Each rubber track of an orchard machine is driven by a toothed wheel at its front end.
- Track: 72 mm pitch, tension cords 11.6 mm below the running face. Each link has a window 38 long and 25 wide. Guide lugs stand 28 mm apart on either side of the windows.
- One turn must move the track by 720 mm.
- Hub: a 70 mm spigot, and a flange with five M12 threads on a 100 mm circle.
- Torque: 550 N·m, in both directions.
- It runs in wet soil and grit, and must come off without disturbing the hub.
- Quantity: 600 a year.

720 mm a turn at 72 pitch means ten teeth. The cords must then run at 720 / 2π = 114.6 mm radius, so the track's running face lies at 103.

Grit between tooth and track is what wears this part out, so it is 450 HB wear steel. Such plate needs no hardening after cutting, and a laser gives the whole outline. At 20 thick it passes between the guide lugs with 4 mm on each side and through the windows with 2.5.

The teeth reach 124 mm radius. They narrow from about 29 mm at the root to 17 at the tip, with rounded corners, so that they enter a 38 mm window freely. One tooth alone takes 550 / 0.1146 = 4.8 kN; at its tip that bends the root with about 35 MPa.

A 70.3 bore centres the plate on the spigot, and five 13.5 holes take the bolts. Five slots lie between them.

The model, in CadQuery:

```python
"""Track sprocket. Its teeth reach into the track's windows."""

import math
import cadquery as cq

CLEAR = {3: 3.2, 4: 4.5, 6: 6.6, 8: 9, 10: 11, 12: 13.5, 16: 17.5}
SPROCKET_TEETH = 10
SPROCKET_ROOT, SPROCKET_TIP, SPROCKET_T, SPROCKET_PCD, SPROCKET_PILOT = 103, 124, 20, 100, 70


def polar(r, angle):
    return r * math.cos(math.radians(angle)), r * math.sin(math.radians(angle))


step = 360 / SPROCKET_TEETH
tooth = (
    cq.Workplane("XY")
    .polyline([
        polar(SPROCKET_ROOT - 5, -9.5),
        polar(SPROCKET_TIP, -4),
        polar(SPROCKET_TIP, 4),
        polar(SPROCKET_ROOT - 5, 9.5),
    ])
    .close()
    .extrude(SPROCKET_T)
    .edges("|Z and >X")
    .fillet(4)
)

sprocket = cq.Workplane("XY").circle(SPROCKET_ROOT + 0.05).extrude(SPROCKET_T)
for k in range(SPROCKET_TEETH):
    sprocket = sprocket.union(tooth.rotate((0, 0, 0), (0, 0, 1), k * step))
sprocket = (
    sprocket.edges("|Z")
    .filter(lambda e: math.hypot(e.Center().x, e.Center().y) < SPROCKET_ROOT + 1)
    .fillet(5)
)

openings = (
    cq.Workplane("XY")
    .circle(SPROCKET_PILOT / 2 + 0.15)
    .polarArray(SPROCKET_PCD / 2, 0, 360, 5)
    .circle(CLEAR[12] / 2)
    .polarArray(74, step, 360, 5)
    .slot2D(22 + 22, 22, 90)
    .extrude(SPROCKET_T)
)

result = sprocket.cut(openings)
```
